This is the wrist of a small robot arm. It swings about a pitch axis and carries the servo that rolls the claw.

Datum: the pitch axis and the middle plane across it. At 27.5 to one side lies the face of a servo horn, 20 across with four M3 threads on a 14 mm circle. At 27.5 to the other side a ball bearing is to be held, 8 in diameter, with a 9.5 × 0.9 flange on its inner side. Everything on the forearm's end sweeps a 25 mm radius about the axis.

The roll servo's case is 40.7 × 20 and reaches 28.5 behind its ears. The ears have 4.2 holes at 48 × 10. A lead grommet, 4.2 wide, sticks out 2 at one end. M3 cap screws hold the ears, their heads on the side toward the pitch axis, each on a shim 5 across and 1.6 thick. The servo's long side lies along the pitch axis, centred.

The moment about the axis is 0.33 N m. Two a year, indoors.

The horn and the bearing face each other 55 apart, so a U joins them, with the roll servo in its web. I let the servo through the web from outside, ears on the outer face; that puts its weight nearest the axis. The web's outer face is at 54, so the servo's back ends at 25.5, just outside the 25 mm sweep.

The U is 2 mm 5052, laser-cut, bent twice and anodised. Both bores are reamed in line to 7.99, a press fit for the bearing.

The window is 41.2 × 20.5, with a 5 mm wide notch at each end, one of them for the grommet and lead. In a width of 25, only 2.25 remains beside the window. That is enough, because the moment goes from the horn's leg into the two ear bolts next to it, at 330 / 10 = 33 N each. The bolt holes sit 0.4 inboard of the ears' centres, away from the bends; the 4.2 ear holes allow it. Their edges still end only 0.3 short of the bends, where holes cut in the flat are drawn oval, so these four are drilled after bending. The shims lift the screws' heads, which reach 0.85 past the start of the bends, clear of the inside radius. The shims themselves reach 0.6 past it, where the radius has risen 0.09, and would sit tilted. So each gets a bevel filed on one side of its face to the web, 0.6 wide and 0.1 deep, and goes in with that side toward the leg.

CAD program (CadQuery, mm):

```python
"""Wrist U. The outside of its web lies on z = 0; the pitch axis runs along y at z = 54."""

import cadquery as cq

M3_CLOSE = 3.2
M3_FREE = 3.4
PATTERN_R = 7
SERVO_L = 40.7
SERVO_W = 20
EAR_PITCH = 48
EAR_ROW = 10
T = 2
U_W = 25
U_SPAN = 55
WRIST_REACH = 54
WINDOW_PLAY, NOTCH_W, NOTCH_L = 0.5, 5, 3  # round the roll servo, and for its grommet and lead
BEARING_D = 8
BEARING_SEAT = BEARING_D - 0.01  # N7


def u_section(width, height, t):
    """A U standing on its web, bent at an inside radius of one thickness."""
    return (
        cq.Workplane("YZ")
        .moveTo(-width / 2, height)
        .lineTo(-width / 2, 2 * t)
        .tangentArcPoint((2 * t, -2 * t))
        .lineTo(width / 2 - 2 * t, 0)
        .tangentArcPoint((2 * t, 2 * t))
        .lineTo(width / 2, height)
        .lineTo(width / 2 - t, height)
        .lineTo(width / 2 - t, 2 * t)
        .tangentArcPoint((-t, -t))
        .lineTo(-width / 2 + 2 * t, t)
        .tangentArcPoint((-t, t))
        .lineTo(-width / 2 + t, height)
        .close()
    )


def tongue(width, length):
    """A tab that stands on the x axis, its two far corners rounded."""
    radius = width / 2
    return (
        cq.Workplane("XZ")
        .moveTo(-radius, 0)
        .lineTo(-radius, length - radius)
        .threePointArc((0, length), (radius, length - radius))
        .lineTo(radius, 0)
        .close()
    )


def u_bracket(reach):
    height = reach + U_W / 2
    horn_pattern = (
        cq.Workplane("XZ", origin=(0, 0, reach))
        .circle(BEARING_SEAT / 2)
        .polarArray(PATTERN_R, 0, 360, 4)
        .circle(M3_FREE / 2)
        .extrude(U_SPAN, both=True)
    )
    return (
        u_section(U_SPAN + 2 * T, height, T)
        .extrude(U_W / 2, both=True)
        .intersect(tongue(U_W, height).extrude(U_SPAN, both=True))
        .cut(horn_pattern)
    )


def make_wrist_u():
    window = cq.Workplane("XY").rect(SERVO_W + WINDOW_PLAY, SERVO_L + WINDOW_PLAY).extrude(T)
    notch = (
        cq.Workplane("XY")
        .rect(NOTCH_W, SERVO_L + 2 * NOTCH_L)
        .extrude(T)
        .edges("|Z")
        .fillet(0.5)
    )
    wrist_bolts = (
        cq.Workplane("XY")
        .rarray(EAR_ROW, EAR_PITCH - 2 * 0.4, 2, 2)  # a little inboard, clear of the bends
        .circle(M3_CLOSE / 2)
        .extrude(T)
    )
    return u_bracket(WRIST_REACH).cut(window).cut(notch).cut(wrist_bolts)


result = make_wrist_u()
```
